This block carries an engraver's arm and houses the driven end of its lead screw. Datum: the screw's axis at the arm's rear end face; x right, y rearward, z up, in mm.

- Arm end: M4 threads at x −13 and 19, z −12 and 17; 4 mm dowels at the same x, z 2.5. Its face has a 12 hole on the axis.
- Supporting web, 32 × 12, centred on x 7: top at z −28, rear face at y 6. M5 threads at x −2 and 16, 4 mm dowels at x 7, all at z −47 and −35.
- Two 625 bearings (16 × 5) with a 0.1 shim, to be clamped endwise.
- Coupling 16 × 20, from y 21, with set screws at y 24.5 and 37.5.
- Motor plate at y 49: 22 spigot, M4 screws at x −14 and 20, z −25.5.
- Clip for the motor's cable, on the left side: M4 screw at y 26, z −22.
- Hood top: z −56.
- Loads: 17 N m from leaning on the arm; 151 N along the screw. One a year.

The bearings, the coupling and the motor must share one axis, so their seats are cut from behind in one set-up in a block of 6061-T6. From the rear come a 22 mm bore for coupling and spigot, an M18 × 1 thread for a ring nut, and the 16 mm bearing seat. The ring nut clamps the bearings against the arm's own end face, so the block needs no shoulder.

The block is 48 mm wide and 49 mm long. Below z −30 it is only 19 mm long, so that a key reaches the web's screws from behind. It ends 3 mm above the hood.

A pocket 6 mm deep takes the web and is open below. The arm's screws sit in deep counterbores that leave 20 mm under their heads. Dowels locate both joints, since screws in clearance holes would let the arm come back in a different place after service.

Two 5 mm holes from above let a key reach the coupling's set screws.

The part in build123d (millimetres):

```python
"""Rear block. Carries the arm on the web, and houses the coupling and the screw's fixed bearings, which a ring nut clamps against the arm's end."""

from typing import NamedTuple
from build123d import *

RIGHT = (1, 0, 0)
FRONT = (0, -1, 0)
BACK = (0, 1, 0)
DOWN = (0, 0, -1)
UP = (0, 0, 1)
SIDES = (-1, 1)
PITCH = {1.6: 0.35, 2: 0.4, 2.5: 0.45, 3: 0.5, 4: 0.7, 5: 0.8, 6: 1, 8: 1.25, 18: 1}
CORE = {1.6: 1.25, 2: 1.6, 2.5: 2.05, 3: 2.5, 4: 3.3, 5: 4.2, 6: 5, 8: 6.8, 18: 17}
CLEAR = {2: 2.4, 2.5: 2.9, 3: 3.4, 4: 4.5, 5: 5.5}
DOWEL_FIT = 0.02  # a dowel's holes are reamed this much under in one piece, and over in the other
DOWEL_SLOT = 0.6  # of two holes reamed over, the second is a slot, this much longer than wide
LEAD_IN = 0.4  # the chamfer at the mouth of each reamed or bored seat
CARRIAGE_X = 100
WEB_W = 32
WEB_Z = (104, 180)
WEB_PITCH = 18
WEB_LET = 6
WEB_HIGH_Z = (161, 173)
PILOT_D = 22
CABLE_D = 3
CLIP_REACH = 8
SCREW_X, SCREW_Z = 93, 208
WEB_X = CARRIAGE_X - SCREW_X
BLOCK_X, BLOCK_Z = (-21, 27), (-53, 24)
BLOCK_L, BLOCK_FOOT, BLOCK_STEP = 49, 19, -30
BLOCK_SCREWS, BLOCK_DOWELS = [(x, z) for x in (-13, 19) for z in (-12, 17)], [(-13, 2.5), (19, 2.5)]
BLOCK_CLIP = (26, -12.5)
BEARING_W = 5
REAR_BEARING = 16
SHIM_T = 0.1
BEARINGS_L = 2 * BEARING_W + SHIM_T
RETAINER_D = 18
COUPLING_Y = 21
COUPLING_SCREWS = (3.5, 16.5)
ADAPTER_SCREWS = [(-14, -25.5), (20, -25.5)]


class Bore(NamedTuple):
    """A hole: its mouth, its way in, and the depth of its full diameter. size: its thread or reamed diameter, over length.
    across: the way in which a slot is longer."""

    at: tuple
    along: tuple
    d: float
    depth: float
    kind: str = "plain"
    size: float = 0
    length: float = 0
    blind: bool = False
    across: tuple = None


def plain(d, depth, along, places, blind=False):
    return [Bore(at, along, d, depth, blind=blind) for at in places]


def tapped(m, length, along, places, blind=False):
    return [Bore(at, along, CORE[m], length + blind * 3 * PITCH[m], "tap", m, length, blind) for at in places]


def reamed(d, length, along, places, blind=False):
    return [Bore(at, along, round(d - 0.2, 1), length + 0.5 * blind, "ream", d, length, blind) for at in places]


def locating(d, length, along, places, blind=False):
    """For a pair of dowels: a round hole, and a slot that points at it."""
    hole, other = reamed(d + DOWEL_FIT, length, along, places, blind)
    return [hole, other._replace(kind="slot", across=tuple((Vector(other.at) - Vector(hole.at)).normalized()))]


def bored(d, depth, along, at):
    return [Bore(at, along, d, depth, "seat")]


def counterbored(m, depth, d, deep, along, places):
    return [Bore(at, along, CLEAR[m], depth, "counterbore", d, deep) for at in places]


def dowel_slot(hole):
    for width, depth, taper in ((hole.size, hole.length, 0), (hole.size + 2 * LEAD_IN, LEAD_IN, 45)):
        with BuildSketch(Plane(hole.at, x_dir=hole.across, z_dir=hole.along)) as sketch:
            SlotCenterToCenter(DOWEL_SLOT, width)
        extrude(sketch.sketch, amount=depth, taper=taper, mode=Mode.SUBTRACT)


def drill(*groups):
    """Cuts the holes in the part that is being built."""
    low = (Align.CENTER, Align.CENTER, Align.MIN)
    for hole in (hole for group in groups for hole in group):
        if hole.kind == "slot":
            dowel_slot(hole)
        with Locations(Plane(hole.at, z_dir=hole.along)):
            if hole.kind == "sink":
                Cone(hole.size / 2, hole.d / 2, hole.length, align=low, mode=Mode.SUBTRACT)
            elif hole.kind in ("tap", "ream", "counterbore"):
                Cylinder(hole.size / 2, hole.length, align=low, mode=Mode.SUBTRACT)
            Cylinder(hole.d / 2, hole.depth, align=low, mode=Mode.SUBTRACT)
            if hole.kind in ("ream", "seat"):
                r = max(hole.d, hole.size) / 2
                Cone(r + LEAD_IN, r - LEAD_IN, 2 * LEAD_IN, align=low, mode=Mode.SUBTRACT)
            if hole.blind:
                with Locations((0, 0, hole.depth)):
                    Cone(hole.d / 2, 0, 0.3 * hole.d, align=low, mode=Mode.SUBTRACT)


def box(a, b, r=0):
    """The corners of a rectangle over two spans, rounded by r."""
    return [(a[0], b[0], r), (a[1], b[0], r), (a[1], b[1], r), (a[0], b[1], r)]


def span(middle, size):
    return middle - size / 2, middle + size / 2


def outline(plane, corners):
    """A sketch through corners (a, b) or (a, b, radius)."""
    with BuildSketch(plane) as sketch:
        Polygon(*[c[:2] for c in corners], align=None)
        for a, b, *r in corners:
            if any(r):
                fillet(sketch.vertices().sort_by_distance((a, b, 0))[0], r[0])
    return sketch.sketch


def prism(axis, corners, start, end, mode=Mode.ADD):
    """Extrudes corners along an axis: (y, z) along x, (x, z) along y, (x, y) along z."""
    plane, way = {"x": (Plane.YZ.offset(start), RIGHT), "y": (Plane.XZ.offset(-start), BACK), "z": (Plane.XY.offset(start), UP)}[axis]
    extrude(outline(plane, corners), amount=end - start, dir=way, mode=mode)


BLOCK_OUTLINE = box(BLOCK_X, BLOCK_Z, 2)
BLOCK_SCREW_HOLES = counterbored(4, BLOCK_L, 8, BLOCK_L - 20, FRONT, [(x, BLOCK_L, z) for x, z in BLOCK_SCREWS])
BLOCK_POCKET = box(span(WEB_X, WEB_W + 1), (BLOCK_Z[0] - 6, WEB_Z[1] - SCREW_Z + 4), 4)  # for the web, open below
BLOCK_WEB_HOLES = plain(CLEAR[5], BLOCK_FOOT - WEB_LET, FRONT, [(WEB_X + s * WEB_PITCH / 2, BLOCK_FOOT, z - SCREW_Z) for s in SIDES for z in WEB_HIGH_Z])
BLOCK_DOWEL_HOLES = (locating(4, 7, BACK, [(x, 0, z) for x, z in BLOCK_DOWELS], blind=True)
                     + reamed(4 - DOWEL_FIT, 7, BACK, [(WEB_X, WEB_LET, z - SCREW_Z) for z in WEB_HIGH_Z], blind=True))
BLOCK_ADAPTER_HOLES = tapped(4, 12, FRONT, [(x, BLOCK_L, z) for x, z in ADAPTER_SCREWS], blind=True)
BLOCK_KEY_HOLES = plain(5, BLOCK_Z[1] - 9, DOWN, [(0, COUPLING_Y + y, BLOCK_Z[1]) for y in COUPLING_SCREWS])  # for the key to the coupling's screws
BLOCK_CLIP_HOLE = tapped(4, 7, RIGHT, [(BLOCK_X[0], BLOCK_CLIP[0], BLOCK_CLIP[1] - CABLE_D / 2 - CLIP_REACH)], blind=True)
BLOCK_BEARING_SEAT = plain(REAR_BEARING, BLOCK_L, FRONT, [(0, BLOCK_L, 0)])
BLOCK_COUPLING_ROOM = bored(PILOT_D, BLOCK_L - COUPLING_Y, FRONT, (0, BLOCK_L, 0))
CORE_L = COUPLING_Y - BEARINGS_L + 0.3  # the point of the thread's drill leads the bearings into their seat
BLOCK_THREAD = [Bore((0, COUPLING_Y, 0), FRONT, CORE[RETAINER_D], CORE_L, "tap", RETAINER_D, CORE_L - 1.7, True)]

with BuildPart() as block:
    prism("y", BLOCK_OUTLINE, 0, BLOCK_L)
    prism("x", box((BLOCK_FOOT, BLOCK_L), (BLOCK_Z[0], BLOCK_STEP)), *BLOCK_X, Mode.SUBTRACT)
    prism("y", BLOCK_POCKET, 0, WEB_LET, Mode.SUBTRACT)
    drill(BLOCK_BEARING_SEAT, BLOCK_COUPLING_ROOM, BLOCK_THREAD)
    drill(BLOCK_SCREW_HOLES, BLOCK_WEB_HOLES, BLOCK_DOWEL_HOLES, BLOCK_ADAPTER_HOLES, BLOCK_KEY_HOLES, BLOCK_CLIP_HOLE)

result = block.part
```
